A safety laser scanner of 1.15 kg hangs upside down under the 10 mm floor of an outdoor robot and needs a holder that keeps its beam level over rough ground. With the floor's underside and the scanner's axis as datum, the scanner is 106 mm wide, its top lies 8 mm down, and each flank has two M5 threads, 50 and 72 mm down and 14 mm behind the axis; its window starts 104 mm down and must stay free. Two leads with their plugs go up through a 25 mm hole in the floor 22 mm behind the axis, with 6 mm threads 32 mm to either side of it. Ten are wanted each year.

The threads are in the scanner's flanks, so a U that drops over it from above reaches all four. I fold it from a 46 mm strip of 3 mm 5052, with 106 mm between the legs. Laser cutting and two bends suit ten a year, and aluminium needs no paint outdoors.

The back of the U lies flat on the floor's underside and takes two M6 screws. It leaves 5 mm above the scanner for their heads. A 23 mm hole between them passes the leads with their plugs on, so the scanner can be changed without cutting a cable.

The legs are 82 mm long: enough for the lower screws at 72 mm, and 22 mm short of the window. Two screws in each leg, 22 mm apart, stop the scanner from tilting about a single screw, which would tip its beam. The strip is centred on the lead hole, so the side holes sit 8 mm forward of its middle.

CAD program (build123d, mm):

```python
"""Scanner bracket.

The origin is on the floor's underside, in the middle of the lead hole, 22 behind the scanner's axis; z points up and y to the scanner's back.
FLOOR_Z and SCANNER_SCREW_Z are heights above the ground.
"""

from build123d import *

CLEAR = {3: 3.4, 4: 4.5, 5: 5.5, 6: 6.6, 8: 9, 10: 11, 12: 13}  # ISO 273 clearance holes
SHEET, SHEET_R = 3, 4  # thin folded pieces: thickness, inside radius
FLOOR_Z = 310
SCANNER_R = 53
SCANNER_SCREW_Y, SCANNER_SCREW_Z, SCANNER_LEAD = 14, (260, 238), 22
BRACKET_W, BRACKET_H, BRACKET_SCREW, BRACKET_HOLE = 46, 82, 32, 23
UP = (0, 0, 1)


def facing(origin, way, up=UP):
    """A place whose z points along way, with its y upward."""
    return Location(Plane(origin, Vector(up).cross(Vector(way)), way))


def bent(points, thick, radius):
    """The section of a folded sheet: the points run along one face, and the metal lies to their left."""
    line = [Vector(p) for p in points]
    ways = [(b - a).normalized() for a, b in zip(line, line[1:])]
    lefts = [Vector(-way.Y, way.X) for way in ways]
    back = [p + (m + n) * (thick / (1 + m.dot(n))) for p, m, n in zip(line, lefts[:1] + lefts, lefts + lefts[-1:])]
    with BuildSketch() as section:
        Polygon(*[(p.X, p.Y) for p in line + back[::-1]], align=None)
        for k in range(1, len(line) - 1):
            outer, inner = (line[k], back[k]) if ways[k - 1].cross(ways[k]).Z > 0 else (back[k], line[k])
            fillet(section.vertices().sort_by_distance(outer)[0], radius + thick)
            fillet(section.vertices().sort_by_distance(inner)[0], radius)
    return section.sketch


out = SCANNER_R + SHEET
with BuildPart() as bracket:
    extrude(Plane.XZ * bent([(out, -BRACKET_H), (out, 0), (-out, 0), (-out, -BRACKET_H)], SHEET, SHEET_R), amount=BRACKET_W / 2, both=True)
    with GridLocations(2 * BRACKET_SCREW, 0, 2, 1):
        Hole(CLEAR[6] / 2, SHEET)
    Hole(BRACKET_HOLE / 2, SHEET)
    with Locations(*[facing((0, SCANNER_SCREW_Y - SCANNER_LEAD, z - FLOOR_Z), (1, 0, 0)) for z in SCANNER_SCREW_Z]):
        Hole(CLEAR[5] / 2)

result = bracket.part
```
